Six battery packs, 8.5 kg together, lie in a sheet metal drawer and must not shift toward its front when the robot falls or is lowered nose down. Design what holds them. Heights are from the drawer's floor; distances run forward from the packs' front face.

- The packs are 62 mm high and fill the drawer's width. Lengthwise they have 1.5 mm of play: pushed against the drawer's back wall, they leave their front face 1.5 mm behind the place that distances are measured from. A 3 mm foam pad goes between them and this part, squeezed by a third.
- The drawer's front wall is 110.5 mm ahead and 56 mm high. Rubber buffers behind the closed cover support it at 116 mm to each side of the middle, 34.5 mm up.
- A hand reaches through a 100 mm wide hole in the middle of that wall to pull the drawer.
- Four M3 studs stand in the floor 22 mm ahead, at ±30 and ±90 mm from the middle.
- Load: 5 g, so 417 N at half the packs' height.
- 100 a year.

A simple angle on the studs would tip. 417 N acts 31 mm up, and with a 29.5 mm foot the toe lies only 8 mm beyond the studs, so they would be pulled with 1.6 kN. I add two wings that run forward to the front wall and lead the thrust into the buffers behind it.

The wings' outer faces stand 117.5 mm from the middle, in line with the buffers, and end 0.2 mm short of the wall. Each takes about 210 N on 44 x 3 mm of sheet, under 2 MPa. Between them the space behind the hand hole stays free, about 80 mm deep.

It is one laser-cut blank of 3 mm 5052, which bends without cracking at an inside radius of 3 mm. The wings start 12 mm above the floor, so their bends keep clear of the foot's. The web stands 0.5 mm ahead of the packs' place, and is as high as the drawer's wall. The packs give way by their 1.5 mm of play, which leaves 2 mm for 3 mm of foam, so the pad is squeezed by a third. With the web 2 mm ahead, the pad would have 3.5 mm and hang loose.

The part in build123d (millimetres):

```python
"""Pack bulkhead. Keeps the packs against the tray's back wall. Its wings lead their thrust to the buffers behind the shut cover.

Drawn in the robot's frame: y points aft, the packs' front face is at y = -183, and the drawer's floor at z = 75.5."""

from build123d import *

def grid(us, vs):
    return [(u, v) for u in us for v in vs]


def about(middle, half):
    return middle - half, middle + half


CLEAR = {2: 2.4, 2.5: 2.9, 3: 3.4, 4: 4.5, 5: 5.5, 6: 6.6, 8: 9, 10: 11}  # ISO 273
PACK = (127, 112, 62)  # BB-2590, lying on its side
PACKS_Y = (-127, -14.5, 98)
TRAY_Y = (-295.5, 156.5)
TRAY_Z = 73.5
TRAY_T = 2
TRAY_END = 58
PACK_Z = TRAY_Z + TRAY_T
TRAY_STOP_X = 116
PACKS_FRONT = PACKS_Y[0] - PACK[1] / 2
# With the packs' 1.5 of play, the web leaves 2 for the 3 mm pad
BULKHEAD_X, BULKHEAD_Y, BULKHEAD_T, BULKHEAD_FOOT = TRAY_STOP_X + 1.5, (TRAY_Y[0] + TRAY_T + 0.2, PACKS_FRONT - 0.5), 3, 29.5
BULKHEAD_STUDS = grid((-90, -30, 30, 90), [BULKHEAD_Y[1] - 21.5])
ADD = Mode.ADD
CUT = Mode.SUBTRACT
CENTRE = [(0, 0)]


def discs(diameter, centres=CENTRE):
    with BuildSketch() as sketch:
        with Locations(*centres):
            Circle(diameter / 2)
    return sketch.sketch


def outline(*corners, edge=fillet):
    """A polygon; a third number at a corner rounds or chamfers it."""
    with BuildSketch() as sketch:
        with BuildLine():
            Polyline(*[corner[:2] for corner in corners], close=True)
        make_face()
        for u, v, size in (corner for corner in corners if len(corner) == 3):
            edge(sketch.vertices().sort_by_distance((u, v, 0))[0], size)
    return sketch.sketch


def pad(axis, sketch, start, end, mode=ADD):
    """Extrudes a sketch from start to end along X (sketch in y, z), Y (x, z) or Z (x, y)."""
    plane = {"X": Plane.YZ.offset(start), "Y": Plane.XZ.offset(-start), "Z": Plane.XY.offset(start)}[axis]
    along = {"X": Axis.X, "Y": Axis.Y, "Z": Axis.Z}[axis]
    extrude(plane * sketch, amount=end - start, dir=along.direction, mode=mode)


def holes(axis, diameter, centres, start, end):
    pad(axis, discs(diameter, centres), start, end, CUT)


def channel(us, floor, top, t):
    """The section of a sheet bent up at both ends, with an inside radius of one thickness."""
    a, b = us
    return outline((a, top), (a, floor, 2 * t), (b, floor, 2 * t), (b, top), (b - t, top), (b - t, floor + t, t), (a + t, floor + t, t), (a + t, top))


(front, back), t, top, toe = BULKHEAD_Y, BULKHEAD_T, TRAY_Z + TRAY_END, BULKHEAD_Y[1] - BULKHEAD_FOOT
with BuildPart() as part:
    pad("X", outline((back, top), (back, PACK_Z, 2 * t), (toe, PACK_Z), (toe, PACK_Z + t), (back - t, PACK_Z + t, t), (back - t, top)), *about(0, BULKHEAD_X - 4 * t))
    pad("Z", channel(about(0, BULKHEAD_X), -back, -front, t).rotate(Axis.Z, 180), PACK_Z + 4 * t, top)
    holes("Z", CLEAR[3], BULKHEAD_STUDS, PACK_Z, PACK_Z + t)

result = part.part
```
